A small robot's hub motor has a fixed 16 mm axle with a flat 6 mm above its axis. The flat lies against the level underside of a carrier 40 mm wide, which has four M6 threads at ±17 mm across the axle and ±11 mm along it. Design the piece that holds the axle up against the carrier. The motor's peak torque of 12 N m tries to roll the axle off its flat, and a wheel load of 334 N, 30 mm outside the carrier, levers the axle's inner end down with 250 N. It works indoors, close to the floor. We need 600 a year.

The torque sets the clamping force. The flat is 10.6 mm wide, so 12 N m needs 12,000 / 5.3 = 2,260 N to keep it seated; with the wheel's share I want 2,500 N. A block 52 × 40 × 19 mm, milled from 6061-T6 bar, takes four 6.6 mm clearance holes. A ball mill cuts the 16 mm round seat, open at the top.

The block ends 1 mm short of the carrier, so the screws always press on the axle and never close metal to metal. Under the seat 6 mm remains. Taken as a line load between screws 34 mm apart, 2,500 N gives 1,250 × 17 / 240 = 89 MPa there. About 7.8 kN in all would bring it to yield, so the screws need a set, low torque.

The part in CadQuery (millimetres):

```python
"""Axle cap. It draws the axle's flat against the carrier.

The origin is the middle of the cap's underside, 14 below the axle's axis; y runs along the axle.
AXLE_Z, CARRIER_Z and CAP_Z are heights above the floor.
"""

import cadquery as cq

CLEAR = {3: 3.4, 4: 4.5, 5: 5.5, 6: 6.6, 8: 9}


def four(x, y):
    return [(x, y), (-x, y), (-x, -y), (x, -y)]


WHEEL_D = 170
AXLE_Z = WHEEL_D / 2
AXLE_D = 16
AXLE_FLAT = 6
CARRIER_W = 40
CARRIER_Z = AXLE_Z + AXLE_FLAT
CAP_L, CAP_H, CAP_GAP, CAP_SCREWS = 52, 19, 1, four(17, 11)
CAP_Z = CARRIER_Z - CAP_GAP - CAP_H

axle_slot = (
    cq.Workplane("XZ")
    .center(0, AXLE_Z - CAP_Z + AXLE_D / 2)
    .slot2D(2 * AXLE_D, AXLE_D, 90)
    .extrude(CARRIER_W, both=True)
)

cap = (
    cq.Workplane("XY")
    .box(CAP_L, CARRIER_W, CAP_H, centered=(True, True, False))
    .faces(">Z")
    .workplane()
    .pushPoints(CAP_SCREWS)
    .hole(CLEAR[6])
    .cut(axle_slot)
)

result = cap
```
